This is the bottom of a welded hydraulic oil tank, and also what the tank stands on. Datum: the centre of the tank's outline, 294 mm long and 150 mm wide over its walls. Four steel feet, 30 mm across, carry it on the deck. They are at 245 mm behind and 170 mm ahead of the datum, 62 mm to each side, and an M10 bolt passes down through each. A drain socket, 50 mm outside with an M33 thread, is welded underneath, 100 mm ahead on the centre line. Full, the tank weighs about 30 kg; allow three times that for shocks. The floor must be oil-tight. 300 a year.

The feet stand beyond both ends of the tank, so the floor has to be a bearer as well as a lid. One flat plate does both: 6 mm S355, laser-cut, 451 x 158 mm, with corners of 8 mm radius.

Its length comes from the feet, with 3 mm of ledge beyond them. Its width leaves 4 mm outside each side wall, so the tank is welded from outside with a plain fillet all round.

At the rear the plate reaches 98 mm from the tank's wall to the bolts. With three times the weight the rear pair carries about 360 N. That bends the plate with 35 N m, or 37 MPa over its full width, so it needs no ribs.

Four 11 mm holes take the bolts, all outside the oil. The 38 mm drain hole is wider than the socket's thread and narrower than its outside, so the socket covers it and is welded round its rim.

CAD program (build123d, mm):

```python
"""Tank floor."""

from build123d import *

BEAM_Z = (56, 245)
PEDESTAL_H = 23
SEAT_T = 17
PAD_T = 5
RING_Z = BEAM_Z[1] + PEDESTAL_H + SEAT_T
RING_H = 45
RING_STEP = 10
DECK_T, DECK_Z = 15, RING_Z + RING_H + RING_STEP + PAD_T
DECK_TOP = DECK_Z + DECK_T
BUFFER = (40, 30)
MOUNT_Z = DECK_TOP + BUFFER[1]
TANK = (294, 150, 380)
TANK_PLATE = 6
TANK_FEET, TANK_FOOT = [(x, y) for x in (-245, 170) for y in (-62, 62)], (11, 30, MOUNT_Z - DECK_TOP)  # bolted hard to the deck; a foot's bore, outside and height
DRAIN_X = 100
SOCKET_HOLE = 38
CUT = Mode.SUBTRACT


def holes(d, *places):
    with Locations(*places):
        Circle(d / 2, mode=CUT)


with BuildPart() as plate:
    with BuildSketch():
        back, front = TANK_FEET[0][0], TANK_FEET[-1][0]
        with Locations(((back + front) / 2, 0)):
            RectangleRounded(front - back + TANK_FOOT[1] + 6, TANK[1] + 8, 8)
        holes(TANK_FOOT[0], *TANK_FEET)
        holes(SOCKET_HOLE, (DRAIN_X, 0))
    extrude(amount=-TANK_PLATE)

result = plate.part
```
